- This panel closes the rear of a fume extractor's cabinet and lets out 1,100 m³/h of filtered air, which has just cooled the fan motor.
- Datum: mid-width, top of the base's rim (z = 0), outer rear face.
- It stands on the base's rim, between side panels 517 mm apart, under a top sheet at z = 686.
- The sides' own top flanges reach in to x = ±235.
- M5 screws enter through the sides, 14 mm in from the rear face, at z = 239, 450 and 661. Another pair at z = 28 passes through to nuts in an inner wall, whose faces lie at x = ±256.
- Two M5 screws come down through the top at x = ±82, 14 mm in.
- An M20 cable gland sits at x = 200, z = 608.
- The mains cord enters there, so the panel must be earthed: an M6 weld stud with a 15 mm flange stands on its inner face at x = 90, z = 608, and takes a wire from the carcass.
- The fan wheel turns 78 mm inside the rear face; fingers must be kept off it.
- Indoor workshop air; it must come off for service. Yearly need: 500.

A removable closing panel with many openings suits laser-cut and folded 1.5 mm DC01, powder-coated. Side and top flanges of 25 mm stiffen it and give the screws something to hold. The top flange is 466 mm long, so it fits between those of the sides.

The air leaves through 52 slots of 96 x 8 mm in four columns. Together they open 0.039 m², so 0.306 m³/s leaves at 7.8 m/s. Slots 8 mm wide need 20 mm to moving parts under ISO 13857, and the wheel is much further in. The field ends at z = 565, below the gland's 20.5 mm hole.

Eight holes of 8 mm take self-clinching M5 nuts, six in the side flanges and two in the top one, so the screws go in from outside. The lowest pair of holes is plain, 6 mm, because those screws find their nuts in the wall behind.

The earth stud needs no hole. It is welded on before coating, and its thread and flange are masked, so that the wire's lug meets bare metal.

CAD program (FreeCAD, mm):

```python
"""Back.

Origin: mid-width and mid-height of the outer rear face, 343 above the base's rim.
x runs to the left as seen from behind, y up, z into the cabinet.
FLOOR, TOP, REAR_ROW and DUCT_Z are heights above the workshop floor; the rim lies at 182.
"""

import math

import FreeCAD as App
import Part
from FreeCAD import Vector

T = 1.5
STOUT = 2
FLANGE, EDGE = 25, 14  # return flanges; from an edge to its screws
CLINCH = {3: (6, 7.5, 3.6), 5: (8, 10.5, 5.2), 6: (8.75, 11, 4)}  # clinch nuts by thread: hole, outside, height
PILOT, CLEAR = CLINCH[5][0], 6  # holes for the panels' M5 nuts and screws
M20_HOLE = 20.5
REAR_ROW = range(210, 850, 211)  # screws along the edges
BACK_SCREW_X = 82
HALF = 260
FLOOR = 155
TOP = 870
SKIRT = 27
INNER, ROOF, SILL = HALF - T, TOP - STOUT, FLOOR + SKIRT
BETWEEN = 2 * (HALF - FLANGE - 2)  # length of what lies between the sides' top flanges
BEAD = 4
VENT, VENT_PITCH, VENT_COUNT, VENT_RISE = (96, 8), (108, 18), (4, 13), 110  # exhaust slots in the back
DUCT_X = 200
DUCT_Z = 790

HEIGHT = ROOF - SILL
MIDDLE = (SILL + ROOF) / 2  # height of the panel's centre in the cabinet

X, Y, Z = Vector(1, 0, 0), Vector(0, 1, 0), Vector(0, 0, 1)


def flange(corner, inward, length, leg):
    """A flange with an inside radius of T. corner: the middle of its outer edge."""
    along = inward.cross(Z)
    start = corner - along * (length / 2)

    def point(x, z):
        return start + inward * x + Z * z

    outer, inner = (2 * T - r * math.sqrt(0.5) for r in (2 * T, T))
    profile = Part.Wire([
        Part.Arc(point(2 * T, 0), point(outer, outer), point(0, 2 * T)).toShape(),
        Part.LineSegment(point(0, 2 * T), point(0, leg)).toShape(),
        Part.LineSegment(point(0, leg), point(T, leg)).toShape(),
        Part.LineSegment(point(T, leg), point(T, 2 * T)).toShape(),
        Part.Arc(point(T, 2 * T), point(inner, inner), point(2 * T, T)).toShape(),
        Part.LineSegment(point(2 * T, T), point(2 * T, 0)).toShape(),
    ])
    return Part.Face(profile).extrude(along * length)


def cross_wall(height):
    """A wall across the cabinet, flanged to the sides and the top."""
    width = 2 * INNER - 4 * T
    wall = Part.makeBox(width, height - 2 * T, T, Vector(-width / 2, -height / 2, 0))
    flanges = [
        flange(Vector(s * INNER, 0, 0), Vector(-s, 0, 0), height - 2 * BEAD, FLANGE)
        for s in (1, -1)
    ]
    flanges.append(flange(Vector(0, height / 2, 0), Vector(0, -1, 0), BETWEEN, FLANGE))
    return wall.multiFuse(flanges)


def slot(length, width):
    """A slot through the wall, lying along x about the origin."""
    r = width / 2
    a = length / 2 - r
    outline = Part.Wire([
        Part.LineSegment(Vector(-a, -r, 0), Vector(a, -r, 0)).toShape(),
        Part.Arc(Vector(a, -r, 0), Vector(a + r, 0, 0), Vector(a, r, 0)).toShape(),
        Part.LineSegment(Vector(a, r, 0), Vector(-a, r, 0)).toShape(),
        Part.Arc(Vector(-a, r, 0), Vector(-a - r, 0, 0), Vector(-a, -r, 0)).toShape(),
    ])
    return Part.Face(outline).extrude(Z * T)


vent = slot(*VENT)
vents = [
    vent.translated(Vector(
        (i - (VENT_COUNT[0] - 1) / 2) * VENT_PITCH[0],
        VENT_RISE + (j - (VENT_COUNT[1] - 1) / 2) * VENT_PITCH[1],
        0,
    ))
    for i in range(VENT_COUNT[0])
    for j in range(VENT_COUNT[1])
]
rear_screws = [
    Part.makeCylinder(PILOT / 2, 2 * HALF, Vector(-HALF, z - MIDDLE, EDGE), X)
    for z in REAR_ROW[1:]
]
deck_screws = Part.makeCylinder(
    CLEAR / 2, 2 * HALF, Vector(-HALF, REAR_ROW[0] - MIDDLE, EDGE), X
)
back_screws = [
    Part.makeCylinder(
        PILOT / 2, 4 * T, Vector(hand * BACK_SCREW_X, HEIGHT / 2 - 2 * T, EDGE), Y
    )
    for hand in (1, -1)
]
gland = Part.makeCylinder(M20_HOLE / 2, T, Vector(DUCT_X, DUCT_Z - MIDDLE, 0))

result = cross_wall(HEIGHT).cut(vents + rear_screws + back_screws + [deck_screws, gland])
Part.show(result)
```
